- Carries the roller behind which a hook locks the door of a benchtop steam steriliser.
- The roller is hardened stainless steel: 12 mm outside, 8.1 mm bore, 21.5 mm long. It stands upright in a fixed fork.
- The fork's two prongs lie 11 to 35 mm above and below its middle. Each has a reamed 8 mm hole.
- The hook is 15 mm wide and bears on the middle of the roller. At the 3 bar design pressure it pulls the roller away from the chamber with 8.5 kN.
- The roller turns under the gasket's squeeze each time the door locks.
- The pin goes in from above, after the fork is welded to the vessel, and must not work out.
- Free space: 8 mm beyond each end of the fork, within 8 mm of the pin's axis.
- Damp air; wiped with 70% ethanol.
- 3,000 a year.

The roller's bore fixes the diameter, so the steel has to answer for the bending. Each prong takes 4.25 kN. At mid-span that makes 4,250 × (11 − 3.75) = 30,800 N·mm on a 7.95 mm shank of 49 mm³, or about 625 MPa. Annealed 304 would stay bent. 17-4PH bar in condition H1025 yields near 1,000 MPa, and it is turned as bought, with no hardening afterwards.

Roller and pin are both stainless and would gall, so the pin gets a PTFE coating. The shank is 0.05 mm under the 8 mm holes, which leaves room for it.

An 11 mm head, 2 mm thick, rests on the upper prong. Below the lower prong a groove 6 mm in diameter takes a spring clip. The groove lies outside the fork, so it does not weaken the loaded span. The shank runs 4 mm past the fork, which leaves 3.1 mm of it below the groove.

The model, in CadQuery:

```python
"""Latch pin, head up. z = 0 is the underside of its head, on top of the fork, 35 mm above the fork's middle."""

import cadquery as cq

FORK_HALF = 35
PLAY, PIN_HEAD, PIN_TAIL = 0.05, 2, 4
LATCH_PIN = (8, 2 * FORK_HALF, 6, 12, 0.7)


def headed_pin(hole, grip, groove, _, clip):
    pin = (
        cq.Workplane("XY")
        .circle((hole - PLAY) / 2)
        .extrude(-grip - PIN_TAIL)
        .faces("<Z")
        .edges()
        .chamfer(0.5)
    )
    head = cq.Workplane("XY").circle((hole + 3) / 2).extrude(PIN_HEAD)
    clip_groove = (
        cq.Workplane("XY", origin=(0, 0, -grip - clip - 0.2))
        .circle(hole / 2)
        .circle(groove / 2)
        .extrude(clip + 0.1)
    )
    return pin.union(head).cut(clip_groove)


result = headed_pin(*LATCH_PIN)
```
